- The largest sliding section of a model crane's telescopic boom. It runs out 92 mm and carries two smaller sections.
- Outer tube's inside: six-sided, 18.4 mm between upright flats and 38.2 mm high to sharp edges, with faces sloping at 30° above and below. Datum: its mouth.
- Next section's outside: same shape, 14 mm between flats and 33.1 mm high to sharp edges.
- Both gaps take pads 0.5 mm thick and need 0.2 mm of play. Four pads with 2.5 mm pegs sit at this tube's tail, on the slopes.
- A guide 9 mm long stands on the datum, with 0.2 mm of play all round this tube.
- Closed, this tube's mouth is 14.5 mm past the datum. Behind the datum there is room for 136 mm along the upper edge and 110 mm along the lower.
- Load run out: 2.5 N m at the guide, pressing the tail upward.
- 300 a year.

Between the neighbours there are (18.4 - 14) / 2 = 2.2 mm a side. Two gaps of 0.7 mm leave a wall of 0.8 mm, so the tube is 17 mm wide and 36 mm high over its rounded edges.

No stock tube has this section. DC01 sheet is laser-cut with its four peg holes, folded round a mandrel and welded along one seam. The seam lies on an upright flat, away from the slopes on which pads run. That flat still slides through the guide, so the bead is ground flush outside.

Strength is no concern: 2500 N mm over a section modulus of about 550 mm³ is under 5 MPa.

The tail is cut aslant, 0.7 mm for each millimetre of height. The upper pads, which take the load, so lie 22 mm further back than the lower ones. Run out, they still have 45 mm to the guide's outer lip, and each carries about 2500 / 45 / 2 / cos 30° = 32 N.

The model, in CadQuery:

```python
"""First tube, closed. X runs toward its mouth, and the datum, the outer tube's mouth, is at x = 115. It is drawn upside down: its upper edge is at -Z."""

import math
import cadquery as cq

TUBE_W, TUBE_H, TUBE_T, TUBE_STEP, TUBE_SLOPE = 20, 40, 0.8, 1.5, 30
TAIL_X = -6
TAIL_SLANT = 0.7
MOUTH_X = 115
STAGE_PITCH = 14.5
PAD_PEG = 2.5


def hexagon(stage, grow=0):
    """The outside of a stage's tube in Y and Z, grown by so much all round."""
    inset, slope = stage * TUBE_STEP - grow, math.radians(TUBE_SLOPE)
    w, h, r = TUBE_W / 2 - inset, TUBE_H / 2 - inset / math.cos(slope), 2 * TUBE_T + grow
    shoulder = h - w * math.tan(slope)
    corners = [(w, -shoulder), (w, shoulder), (0, h), (-w, shoulder), (-w, -shoulder), (0, -h)]
    return cq.Sketch().polygon(corners + corners[:1]).vertices().fillet(r)


def mouth(stage):
    return MOUTH_X + stage * STAGE_PITCH


def pad_places(stage):
    """On the four slopes at the tail of an extension, Z outward."""
    slope, places = math.radians(TUBE_SLOPE), []
    y = (TUBE_W / 2 - stage * TUBE_STEP) / 2
    z = TUBE_H / 2 - stage * TUBE_STEP / math.cos(slope) - y * math.tan(slope)
    for side in (-1, 1):
        for up in (-1, 1):
            places.append(cq.Plane(
                origin=(TAIL_X + TAIL_SLANT * up * z + 3.6, side * y, up * z),
                xDir=(1, 0, 0),
                normal=(0, side * math.sin(slope), up * math.cos(slope)),
            ))
    return places


stage = 1

reach = TUBE_H / 2 + 1
start = cq.Workplane("YZ", origin=(TAIL_X - reach, 0, 0))
length = mouth(stage) - (TAIL_X - reach)
bore = start.placeSketch(hexagon(stage, -TUBE_T)).extrude(length)
tail = (
    cq.Workplane("XZ")
    .polyline([
        (TAIL_X - TAIL_SLANT * reach, -reach),
        (TAIL_X + TAIL_SLANT * reach, reach),
        (-50, reach),
        (-50, -reach),
    ])
    .close()
    .extrude(reach, both=True)
)
result = start.placeSketch(hexagon(stage)).extrude(length).cut(bore).cut(tail)

for place in pad_places(stage):
    result = result.cut(cq.Workplane(place).circle(PAD_PEG / 2).extrude(1.1 * TUBE_T, both=True))
```
